The cathode of our sputter gun runs at up to 800 V and is bolted to an earthed housing. This part goes between them. It must insulate, and keep the room air in the hollow stem out of the vacuum around the gun.

All sizes are from the gun's axis. On one side is the live pole plate, water-cooled, 56 mm across. On the other is the flat housing, 58.9 mm across, with a 15.85 mm hole. An insulating liner, 15.5 mm outside, runs through the middle. Three plastic M4 screws join housing and pole plate through the part, on a radius of 20 mm at 45°, 165° and 285°. Each face seals with a 24 × 2 mm O-ring. An earthed shield, 59 mm inside, surrounds everything.

Air pushes the cathode off with 0.1 × π/4 × 28² = 62 N. Keep at least 5 mm of surface between live and earthed faces through the holes. Three guns a machine make 120 parts a year.

PTFE insulates well, gives off little gas in vacuum and turns easily from rod. It creeps under load, but here it is a flat disc clamped over nearly its whole face, and the pole plate beside it is cooled.

The disc is 6 mm thick. That gives 6 mm of surface through the bore and the screw holes, and 800 / 6 = 133 V/mm across it. At 58 mm it reaches 1 mm past the live pole plate all round and still slips into the 59 mm shield.

Each face has a turned groove 1.5 mm deep, which squeezes the 2 mm cord by a quarter; its 2.7 mm width leaves the rubber room to spread. Between the two grooves 3 mm of PTFE remains.

The bore is 15.6 mm, so the liner passes right through. The 0.05 mm gap round it is open from the pole plate to the housing, but it is 6 mm long, which meets the 5 mm asked. The 4.5 mm screw holes are in the vacuum, outside the seals, with 3.4 mm of flat land between hole and groove.

The model, in build123d:

```python
"""Cathode insulator. Z is the gun's axis; the face on the pole plate is at z = 158, and that on the housing at z = 164."""

from math import cos, radians, sin
from build123d import *

CATHODE_D = 56
POLE_TOP = 158
INSULATOR_TOP = 164
PEEK_SCREW_R = 20
LINER_D = 15.5
CLEAR = {2: 2.4, 3: 3.4, 4: 4.5, 5: 5.5, 6: 6.6, 8: 9}
MIDDLE = [(0, 0)]
CUT = Mode.SUBTRACT


def polar(r, angle):
    return r * cos(radians(angle)), r * sin(radians(angle))


def circle_of(r, count, start=0):
    return [polar(r, start + 360 * k / count) for k in range(count)]


def rod(d, z0, z1, points=MIDDLE, on=Plane.XY, mode=Mode.ADD):
    with BuildSketch(on.offset(z0)) as sketch:
        with Locations(*points):
            Circle(d / 2)
    extrude(sketch.sketch, z1 - z0, dir=on.z_dir, mode=mode)


def bore(d, z0, z1, points=MIDDLE, on=Plane.XY):
    rod(d, z0, z1, points, on, CUT)


def turned(profile, on=Plane.XY, mode=Mode.ADD):
    """Revolves corners (radius, height) about the plane's z."""
    with BuildSketch(Plane(on.origin, on.x_dir, -on.y_dir)) as sketch:
        Polygon(*profile, align=None)
    revolve(sketch.sketch, Axis(on.origin, on.z_dir), mode=mode)


def ring_groove(r, wide, z0, z1):
    turned([(r - wide / 2, z0), (r + wide / 2, z0), (r + wide / 2, z1), (r - wide / 2, z1)], mode=CUT)


PEEK_SCREWS = circle_of(PEEK_SCREW_R, 3, 45)

with BuildPart() as part:
    rod(CATHODE_D + 2, POLE_TOP, INSULATOR_TOP)
    bore(LINER_D + 0.1, POLE_TOP, INSULATOR_TOP)
    bore(CLEAR[4], POLE_TOP, INSULATOR_TOP, PEEK_SCREWS)
    ring_groove(13, 2.7, POLE_TOP, POLE_TOP + 1.5)
    ring_groove(13, 2.7, INSULATOR_TOP - 1.5, INSULATOR_TOP)

result = part.part
```
